A mannequin head stands on a test rig's torso. Between the rig's steel top plate and the head there is a gap to be filled solidly.

- Datum: the upper face of the top plate, which is 4 mm thick with a Ø12 hole for the stud.
- The head's underside lies 40 mm above that face. A thin plastic shoulder cap, 2.5 mm thick, is clamped directly under the head.
- The head has an M10 stud, 60 mm long, with a washer and lock nut below the plate.
- The head weighs 0.9 kg and must not rock when pushed by hand with 100 N, 200 mm up.
- The part stays on the plate when the head comes off.
- Up to ten a year.

The height follows from the stack: 40 less the 2.5 mm cap gives 37.5 mm. With that, the nut clamps head, cap and plate into one solid column and the plastic carries only pressure.

The width is my choice. A 100 N push at 200 mm makes 20 N m. On a 60 mm round the head tips about an edge 30 mm out, so a clamping force of 20 / 0.030 = 670 N keeps it seated, which is little for an M10 stud.

The bore is 10.5 mm, close enough to centre the stud and narrower than the plate's hole.

At ten a year it is turned from mild steel bar, which welds to the top plate and so stays there without screws. It weighs about 0.8 kg, which does no harm on a fixed stand. The edges are chamfered.

The model, in CadQuery:

```python
"""Neck boss."""

import cadquery as cq

LEAD = 0.5
TORSO_TOP = 939
POST_TOP = 930
TONGUE_THICK = 4
CAP_HIGH, CAP_WALL = 35, 2.5

NECK_HIGH = TORSO_TOP + CAP_HIGH - CAP_WALL - POST_TOP - TONGUE_THICK
OUTSIDE = 60
INSIDE = 10.5

result = (
    cq.Workplane("XY")
    .circle(OUTSIDE / 2)
    .extrude(NECK_HIGH)
    .edges("%CIRCLE")
    .chamfer(LEAD)
    .faces(">Z")
    .workplane(origin=(0, 0, NECK_HIGH))
    .hole(INSIDE)
    .edges("%CIRCLE")
    .edges(cq.selectors.RadiusNthSelector(0))
    .chamfer(0.3)
)
```
